This is the turning floor of a demolition machine, 250 a year; it carries arm and power pack on a slewing ring and sees 10 kNm of tilting moment. From the slew axis (x forward, y left):
- Ring below: 500 mm outside, sixteen M12 on 468 mm; its inner screws, on 380 mm, need a key from above.
- Swivel through the middle, 100 mm; its driver, M8 at y ±66.
- Slew motor at x -136: 82.55 mm pilot, M12 at y ±53.2; its pinion meshes with the ring at 0.6 mm backlash, 0.3 mm from the teeth of each.
- Arm cheeks, inner faces 110 mm apart, from x 60 forward.
- Valve bank's stand, a 4 mm steel channel welded on at x 103 to 241, y -314 to -286.
- M10: motor at x -134, -312, y 106, 322; tank at x -555, -195, y -210, 54.
- M8: cooler at x -628, y ±168; cabinet at (-380, -285), (-380, -325), (-40, -220), (-40, -325); grease pump at (284, -212 ±37); cover brackets at (-430, ±342), (120, ±342), (-629, ±100).

Covers enclose it at y ±376 and x -663; the side covers curve in below, to y ±366 level with the floor's underside.

One 20 mm plate of S355 serves as floor, ring flange and tapping plate. The tilting moment pulls the most loaded ring screw with about 4 x 10,000 / (16 x 0.468) = 5.3 kN, which is little for an M12, and 20 mm gives full threads for everything bolted on top.

The outline is laser-cut and follows the side covers at about 14 mm along its top edge, with its front corners cut back. Where the covers curve in, they pass its lower edge at only 3 mm. The arm's cheeks and the valve bank's stand are welded on first. Only then are the ring's seat, 3 mm deep and 500.1 mm across, and the slew motor's pilot milled, both in one set-up. Their distance sets the gear's backlash, and welding would shift it. Both stay free of paint.

A 104 mm hole clears the swivel. A 24 mm tapped hole lies on the 380 mm circle: turning the deck brings each inner ring screw under it, and a plug closes it. M6 holes take cable clips, an earth screw and a nipple that greases the teeth.

The part in FreeCAD (millimetres):

```python
"""Deck."""

import math
import FreeCAD as App
import Part
from FreeCAD import Vector


def polar(radius, degrees, about=(0, 0)):
    return about[0] + radius * math.cos(math.radians(degrees)), about[1] + radius * math.sin(math.radians(degrees))


CLEAR = {3: 3.4, 4: 4.5, 5: 5.5, 6: 6.6, 8: 9, 10: 11, 12: 13.5, 16: 17.5}
MODULE = 4
RING_TEETH = 85
PINION_TEETH = 17
PINION_X = -MODULE * (RING_TEETH - PINION_TEETH) / 2
RACE_R, RING_R, INNER_BOLTS, OUTER_BOLTS = 212, 250, 380, 468
RING_SUNK = 3
DECK_PILOT = (2 * RING_R + 0.1, 2 * RACE_R - 4)
SERVICE_HOLE, SERVICE_D = polar(INNER_BOLTS / 2, -140), 24  # over the inner ring's screws, for a key
TEETH_NIPPLE = polar(MODULE * RING_TEETH / 2, 50)
SAE_A_PILOT, SAE_A_BOLTS = 82.55, [(0, 53.2), (0, -53.2)]  # SAE J744 A two-bolt flange
SWIVEL_D = 100
DRIVER_ON_DECK = [(0, 66), (0, -66)]
DECK_T = 20
HOOD_HALF = 380
HOOD_WALL = 3.7
HOOD_PLAN = [(-682, 60), (-618, HOOD_HALF, 200), (225, HOOD_HALF, 170), (480, 60)]
COVER_T = 3
COVER_REAR = -666
CLEAT_X = (-430, 120)
CLEAT_Y = (-100, 100)
CLEAT_FOOT = 34
MOTOR_AT = (-45, 214, 570)
MOTOR_FEET = [(x, z) for x in (-108, 108) for z in (-89, -267)]
TANK_X = (-530, -220)
TANK_Y = (-230, 74)
TANK_MID = (sum(TANK_X) / 2, sum(TANK_Y) / 2)
RAIL_Y, RAIL_BOLTS = (-210, 54), (-180, 180)
GREASE_AT = (284, -212)
GREASE_BOLTS = [(0, 37), (0, -37)]
COOLER_X = -628
COOLER_BOLTS = [(0, 168), (0, -168)]
DECK_CLIPS = [(45, -118), (20, 100), (170, 100), (-62, -45), (190, -88)]
CABINET_AT = (-200, -240, 590)
CABINET_FEET = [(-180, 45), (-180, 85), (160, -20), (160, 85)]
DECK_EARTH = (-515, -270)


def heading(a, b):
    return math.degrees(math.atan2(b[1] - a[1], b[0] - a[0]))


def bolt_circle(d, count, first=0):
    return [polar(d / 2, first + 360 * k / count) for k in range(count)]


def moved(spots, by):
    return [(x + by[0], y + by[1]) for x, y in spots]


def outline(corners):
    """A polygon; a third number rounds that corner."""
    points = [Vector(corner[0], corner[1], 0) for corner in corners]
    ends, arcs = [], []
    for i, corner in enumerate(corners):
        here = points[i]
        if len(corner) == 3:
            radius = corner[2]
            back = (points[i - 1] - here).normalize()
            ahead = (points[(i + 1) % len(points)] - here).normalize()
            half = back.getAngle(ahead) / 2
            start = here + back * (radius / math.tan(half))
            end = here + ahead * (radius / math.tan(half))
            middle = here + (back + ahead).normalize() * (radius / math.sin(half) - radius)
            ends.append((start, end))
            arcs.append(Part.Arc(start, middle, end).toShape())
        else:
            ends.append((here, here))
            arcs.append(None)
    edges = []
    for i, arc in enumerate(arcs):
        if arc:
            edges.append(arc)
        edges.append(Part.LineSegment(ends[i][1], ends[(i + 1) % len(ends)][0]).toShape())
    return Part.Face(Part.Wire(edges))


def plate(face, t, holes=()):
    """A flat piece on z = 0. holes: (diameter, places)."""
    drills = [Part.makeCylinder(d / 2, t, Vector(x, y, 0)) for d, spots in holes for x, y in spots]
    return face.extrude(Vector(0, 0, t)).cut(drills)


def beside(line, gap):
    """The line that runs at that gap to the left of a line of corners, whose radii grow or shrink with it."""
    ways = [heading(a, b) for a, b in zip(line, line[1:])]
    turns = [0, *((b - a + 180) % 360 - 180 for a, b in zip(ways, ways[1:])), 0]
    return [(*polar(gap / math.cos(math.radians(turn / 2)), way + turn / 2 + 90, corner), *(r - math.copysign(1, turn) * gap for r in corner[2:]))
            for corner, way, turn in zip(line, [ways[0], *ways], turns)]


def make_washer(d, bore, t):
    return Part.makeCylinder(d / 2, t).cut(Part.makeCylinder(bore / 2, t))


def motor_mounts():
    return [(MOTOR_AT[0] + z, MOTOR_AT[1] + x) for x, z in MOTOR_FEET]


def cabinet_mounts():
    return [(CABINET_AT[0] + x, CABINET_AT[1] - z) for x, z in CABINET_FEET]


def rail_bolts():
    return [(TANK_MID[0] + x, y) for x in RAIL_BOLTS for y in RAIL_Y]


left = [(COVER_REAR + 12, 100), *beside(HOOD_PLAN, -18)[1:3], (405, 126, 10)]
cleats = [(x, side * (HOOD_HALF - HOOD_WALL - CLEAT_FOOT)) for side in (1, -1) for x in CLEAT_X] + [(COVER_REAR + COVER_T + CLEAT_FOOT, y) for y in CLEAT_Y]
deck = plate(outline(left + [(x, -y, *r) for x, y, *r in left[::-1]]), DECK_T, [
    (SWIVEL_D + 4, [(0, 0)]), (SAE_A_PILOT, [(PINION_X, 0)]), (SERVICE_D, [SERVICE_HOLE]), (CLEAR[12], bolt_circle(OUTER_BOLTS, 16)), (12, moved(SAE_A_BOLTS, (PINION_X, 0))), (10, motor_mounts() + rail_bolts()),
    (8, DRIVER_ON_DECK + cleats + cabinet_mounts() + moved(COOLER_BOLTS, (COOLER_X, 0)) + moved(GREASE_BOLTS, GREASE_AT)), (6, DECK_CLIPS + [DECK_EARTH, TEETH_NIPPLE])])
deck = deck.cut(make_washer(*DECK_PILOT, RING_SUNK))

result = deck
Part.show(result)
```
